Inside a refrigerated laboratory unit, an open-topped steel box holds the mains terminals behind the front panel. Condensation can drip on it from the cabinet's top. Close the box from above.

Datum: the box's left outer wall, its underside, and the panel's back face.

- The box is 226 mm wide and reaches 70 mm back. Its three walls are 52 mm high; the panel closes the front.
- The right wall has M4 threads 29 and 55 mm back, 44 mm up.
- A cable grommet on the left wall reaches 37 mm up.
- A stiffening rib hangs to 58.8 mm above the datum, from 23 mm back.
- On the panel, an 8 mm screw head is centred 222 mm across and 66 mm up.
- Water on the lid must not run into the box, at the panel either.
- Removable with a screwdriver for service, and earthed through its screws.
- 200 a year.

Water has to leave this lid outside the box's walls, so its edges matter more than its strength. It is 1.2 mm DC01 steel, laser cut, bent, welded at its two front corners, and zinc plated so that its screws earth it.

Three lips turn down outside the walls. Those at the left and back overlap them by 6 mm, with a 0.6 mm gap so that the lid drops on easily. The right lip lies against its wall and is 10 mm longer, to hold two 4.5 mm screw holes. All the screws are on that side, within reach of one screwdriver.

The fourth lip turns up against the panel. It dams water on the lid that would otherwise run forward into the joint. It ends 61 mm up, 1 mm below the screw head.

The dam runs the lid's full width, flush with the outsides of the side lips. If it ended where their bends begin, it would stop 0.2 mm short of the left wall's inner face and 0.8 mm short of the right wall's, and an open notch 3.2 mm square at each end of it would let water into the box. Both notches are filled with weld, ground flush with the side lips' bends before plating, so water held by the dam leaves over these bends. The weld and the dam's ends stop 0.5 mm above the walls, to clear the tabs that fix the box to the panel.

The lid's underside is 54 mm up, 2 mm above the walls, so the 2 mm inside radii of its bends clear their top edges. That puts its top at 55.2 mm, 3.6 mm under the rib.

The part in CadQuery (millimetres):

```python
"""Box lid. x = 0 is 32 mm right of the box's left outer wall; y = 0 is the panel's back face, and z = 0 the box's underside."""

import cadquery as cq

THIN, THICK, BEND_R = 1.2, 2, 2  # the cabinet's sheets, and the inside radius of every bend
PANEL_FRONT = -3
PANEL_BACK = PANEL_FRONT + THICK
M4_CLEAR = 4.5
BOX_X = (-32, 194)
BOX_Z = 240
BOX_D = 70
BOX_H = 54
LID_LIP, LID_DRIP, LID_DAM = 18, 8, 7  # the screwed lip, the other two that turn down, and the one that turns up against the panel
LID_SCREWS = [(y, BOX_Z + BOX_H - 10) for y in (28, 54)]
CORNER_LOW = BOX_H - BEND_R + 0.5  # the closed front corners end 0.5 mm above the box's walls and fixing tabs

m, r = THIN / 2, BEND_R + THIN
left, right, back, top = BOX_X[0] - THIN, BOX_X[1] + m, BOX_D + THIN, BOX_H + m

# dam, top and back lip
dam_and_back = (
    cq.Workplane("YZ", origin=(left - m + r, 0, 0))
    .moveTo(0, BOX_H + LID_DAM)
    .lineTo(0, top - m + r)
    .tangentArcPoint((r, -r))
    .lineTo(back - m - BEND_R, top - m)
    .tangentArcPoint((BEND_R, -BEND_R))
    .lineTo(back - m, BOX_H - LID_DRIP)
    .lineTo(back + m, BOX_H - LID_DRIP)
    .lineTo(back + m, top + m - r)
    .tangentArcPoint((-r, r))
    .lineTo(r, top + m)
    .tangentArcPoint((-BEND_R, BEND_R))
    .lineTo(THIN, BOX_H + LID_DAM)
    .close()
    .extrude(right - left + 2 * (m - r))
)

# left lip, top and screwed lip
sides = (
    cq.Workplane("XZ", origin=(0, r, 0))
    .moveTo(left - m, BOX_H - LID_DRIP)
    .lineTo(left - m, top + m - r)
    .tangentArcPoint((r, r))
    .lineTo(right + m - r, top + m)
    .tangentArcPoint((r, -r))
    .lineTo(right + m, BOX_H - LID_LIP)
    .lineTo(right - m, BOX_H - LID_LIP)
    .lineTo(right - m, top - m - BEND_R)
    .tangentArcPoint((-BEND_R, BEND_R))
    .lineTo(left + m + BEND_R, top - m)
    .tangentArcPoint((-BEND_R, -BEND_R))
    .lineTo(left + m, BOX_H - LID_DRIP)
    .close()
    .extrude(-(back + m - 2 * r))
)

# the dam's ends, flush with the side lips' outsides
corner_x = (left - m + r / 2, right + m - r / 2)
dam_ends = (
    cq.Workplane("XY", origin=(0, 0, CORNER_LOW))
    .pushPoints([(x, m) for x in corner_x])
    .rect(r, THIN)
    .extrude(BOX_H + LID_DAM - CORNER_LOW)
)

# weld in the front notches, ground to the side lips' bends
welds = (
    cq.Workplane("XY", origin=(0, 0, CORNER_LOW))
    .pushPoints([(x, r / 2) for x in corner_x])
    .rect(r, r)
    .extrude(r)
    .intersect(sides.translate((0, -r, 0)))
)

screw_holes = (
    cq.Workplane("YZ", origin=(right, 0, 0))
    .pushPoints([(y - PANEL_BACK, z - BOX_Z) for y, z in LID_SCREWS])
    .circle(M4_CLEAR / 2)
    .extrude(4, both=True)
)

result = dam_and_back.union(sides).union(dam_ends).union(welds).cut(screw_holes)
```
